The turret of a welding robot has a cable box on its side, open for wiring. It needs a closure that also carries the cables' outlets.

Positions are X forward of the turret's axis and Z above the floor, in mm.
- Box rim corners: (−215, 196), (192, 196), (192, 274), (58, 330), (−60, 330), (−215, 304).
- M6 threads in the rim: (−205, 214), (5, 214), (182, 214), (182, 267), (5, 319), (−205, 295).
- A 23 mm welding bundle, already connected at both ends, comes out at (−160, 250) through a slit rubber grommet.
- A conduit holder with two M5 threads, 48 apart, centred at (56, 280), its line falling 30° forward.
- A cable saddle held by M5 screws from outside at (−70, 224) and (−70, 272).
- A lifting eye's boss stands out through the closure: X −97 to −59, from Z 298 up, on a foot 3 mm high that is 1 mm wider at each side.
- Spatter and dust; 800 a year.

The rim is flat, so a flat plate closes it, laser-cut from 3 mm DC01 and painted. No tool is needed and every opening comes from the same cut. Three millimetres also give the saddle's M5 threads nearly four turns, so no nuts are needed behind.

The welding bundle is the awkward neighbour. A closed hole would mean unplugging it each time the plate comes off. I cut a notch 40 mm high that opens to the rear edge through a 26 mm throat. The 23 mm bundle passes the throat, and the narrower throat keeps the grommet in.

The boss gets a second notch, open at the top, 42 mm wide and starting at Z 296: 1 mm clear of the boss's foot at the sides and 2 mm below. Left open, the gap below would be a slot of 42 by 2 mm that lets spatter and dust into the box, so a bead of neutral-cure silicone sealant fills it once the plate is screwed on. The bead has to be cut whenever the plate comes off, and laid anew when it is back.

Six 6.6 mm holes take the rim's screws and two of 5.5 mm the conduit holder's. The plate follows the box's outline with rounded corners.

The model, in CadQuery:

```python
"""Side plate."""

import math
import cadquery as cq

CLEARANCE = {3: 3.4, 4: 4.5, 5: 5.5, 6: 6.6, 8: 9, 10: 11, 12: 13.5, 16: 18}


def polar(radius, angle, at=(0, 0)):
    return at[0] + radius * math.cos(math.radians(angle)), at[1] + radius * math.sin(math.radians(angle))


def circle_of(count, pitch_circle, first=0, at=(0, 0)):
    return [polar(pitch_circle / 2, first + 360 * k / count, at) for k in range(count)]


def oblong(u0, u1, v0, v1, radius=0):
    return (u0, v0, radius), (u1, v0, radius), (u1, v1, radius), (u0, v1, radius)


SIDE_FACE = -250
SIDE_THICKNESS = 3
SIDE_BOX = ((-215, 196, 10), (192, 196, 10), (192, 274, 14), (58, 330, 20), (-60, 330, 100), (-215, 304, 14))
SIDE_SCREWS = [(-205, 214), (5, 214), (182, 214), (182, 267), (5, 319), (-205, 295)]
EYE_X = -78
EYE_BOSS_HALF, EYE_BOSS_UNDER = 19, 298  # the eye's boss stands out through a notch in the side plate
CLAMP_PITCH = 48


def sheet(corners):
    """A flat piece that lies on the side face, inside corners (x, z, radius)."""
    piece = (
        cq.Workplane("XZ", origin=(0, SIDE_FACE, 0))
        .polyline([(x, z) for x, z, _ in corners])
        .close()
        .extrude(SIDE_THICKNESS)
    )
    for x, z, radius in corners:
        if radius:
            corner = cq.selectors.NearestToPointSelector((x, SIDE_FACE - SIDE_THICKNESS / 2, z))
            piece = piece.edges("|Y").edges(corner).fillet(radius)
    return piece


TURRET_CLAMP_AT, TURRET_CLAMP_LEAN, PLATE_SADDLE_AT = (56, 280), -30, (-70, 248)
PLATE_SADDLE_TAP = 5
BUNDLE_EXIT, BUNDLE_NOTCH, BUNDLE_THROAT = (-160, 250), 40, 26


def bundle_notch(rear):
    """Open to the side plate's rear edge, so that the plate goes on past the connected welding bundle. Its narrower throat keeps the grommet in."""
    (x, z), half, throat = BUNDLE_EXIT, BUNDLE_NOTCH / 2, BUNDLE_THROAT / 2
    side = [(rear, throat, 0), (x - 12 - half, throat, 2), (x - 12 - half, half, 4), (x + 12 + half, half, half - 1)]
    return [(u, z - v, r) for u, v, r in side] + [(u, z + v, r) for u, v, r in reversed(side)]


eye_notch = oblong(EYE_X - EYE_BOSS_HALF - 2, EYE_X + EYE_BOSS_HALF + 2, EYE_BOSS_UNDER - 2, 340, 2)  # the gap under the boss is filled with silicone sealant, which is not drawn

result = (
    sheet(SIDE_BOX)
    .cut(sheet(bundle_notch(SIDE_BOX[0][0] - 1)))
    .cut(sheet(eye_notch))
    .copyWorkplane(cq.Workplane("XZ", origin=(0, SIDE_FACE - SIDE_THICKNESS, 0)))
    .pushPoints(SIDE_SCREWS)
    .hole(CLEARANCE[6])
    .pushPoints(circle_of(2, CLAMP_PITCH, TURRET_CLAMP_LEAN, TURRET_CLAMP_AT))
    .hole(CLEARANCE[5])
    .pushPoints(circle_of(2, CLAMP_PITCH, 90, PLATE_SADDLE_AT))
    .hole(PLATE_SADDLE_TAP)
)
```
